Two horizontal supports, 1187 mm apart, carry the bus and breakers inside a switchboard. Design one piece for both. Its front face takes these, from the front unless stated; positions are from the centre line, at mid-height:

- bus supports: M8 at 154 to each side;
- breaker rails: M8 at 242, and their stays: M6 at 184;
- trim rails: M6 at 392;
- neutral insulator: M10 bolt from behind, at 300 on the right only.

Each end lies on a rail 30 below mid-height, which has a 7 mm hole 478 out and 24 behind the face, for a screw from below. The side sheets are 1013 apart.

In a fault the neutral bar, whose middle is 55 in front of the face, is pushed sideways with 3 N/mm. Over half of 1187 mm that makes 1.8 kN per insulator. Bus and breakers weigh about 125 kg. Indoors; 2,000 a year.

The face needs room for many bolts, and the ends need a foot, so a channel does both: a web 60 mm high with flanges 40 mm deep, pointing back. The lower flange lies on the end rails. I punch and bend it from 2.5 mm galvanised sheet, 996 mm long, which leaves 8.5 mm to each side sheet.

The fault sets the worst load. At the neutral's 11 mm hole, 1.8 kN acts 68 mm from the channel's neutral axis: 1,800 × 68 / 1,940 mm³ = 63 MPa, which mild steel stands. Half the weight of bus and breakers, all at mid-span, adds 613 × 956 / 4 / 6,670 = 22 MPa.

Most parts are bolted on from the front, so their holes are tapped. Collars drawn 1.5 mm from the sheet make 4 mm of thread, three turns of M8 or four of M6. The lower flange's two collars stand on top, since those screws come from below.

The model, in OpenSCAD:

```openscad
// Cross support.

$fn = 96;

FRAME_T = 2.5;
TAP_6 = 6;
TAP_8 = 8;
CLEAR_10 = 11;
TAP_COLLAR = 1.5;  // height of the collars at the tapped holes
CROSS_H = 60;
CROSS_FLANGE = 40;
CROSS_L = 996;
CROSS_SCREW = [478, 24];  // x, and y behind the support's face
RAIL_FOOT_X = 242;
STAY_FOOT_X = 184;
TRIM_FOOT_X = 392;
BUS_FOOT_X = 154;
NEUTRAL_X = 300;
BOTH = [-1, 1];

half = CROSS_H / 2;
eps = 0.01;

module rounded(size, r) {
    offset(r = r) offset(delta = -r) square(size);
}

// The section of the folded sheet; bends have one thickness inside.
module folded(t) {
    intersection() {
        translate([0, -half]) square([CROSS_FLANGE, CROSS_H]);
        difference() {
            translate([0, -half])
                rounded([CROSS_FLANGE + 4 * t, CROSS_H], 2 * t);
            translate([t, t - half])
                rounded([CROSS_FLANGE + 4 * t, CROSS_H - 2 * t], t);
        }
    }
}

// Places on the back of the web, to both sides of the middle.
module mirrored(places) {
    for (p = places, s = BOTH)
        translate([s * p, FRAME_T, 0]) rotate([-90, 0, 0]) children();
}

// Places on the inside of the lower flange.
module cross_screws() {
    for (s = BOTH)
        translate([s * CROSS_SCREW[0], CROSS_SCREW[1], FRAME_T - half]) children();
}

// Collar of a tapped hole, drawn from the back of the sheet.
module collar(d) {
    translate([0, 0, -eps]) cylinder(d = d + FRAME_T, h = TAP_COLLAR + eps);
}

// Tapped hole through the sheet and its collar.
module tap(d) {
    translate([0, 0, -FRAME_T - eps])
        cylinder(d = d, h = FRAME_T + TAP_COLLAR + 2 * eps);
}

difference() {
    union() {
        rotate([90, 0, 90])
            linear_extrude(height = CROSS_L, center = true) folded(FRAME_T);
        mirrored([STAY_FOOT_X, TRIM_FOOT_X]) collar(TAP_6);
        mirrored([BUS_FOOT_X, RAIL_FOOT_X]) collar(TAP_8);
        cross_screws() collar(TAP_6);
    }
    mirrored([STAY_FOOT_X, TRIM_FOOT_X]) tap(TAP_6);
    mirrored([BUS_FOOT_X, RAIL_FOOT_X]) tap(TAP_8);
    translate([NEUTRAL_X, -eps, 0]) rotate([-90, 0, 0])
        cylinder(d = CLEAR_10, h = FRAME_T + 2 * eps);
    cross_screws() tap(TAP_6);
}
```
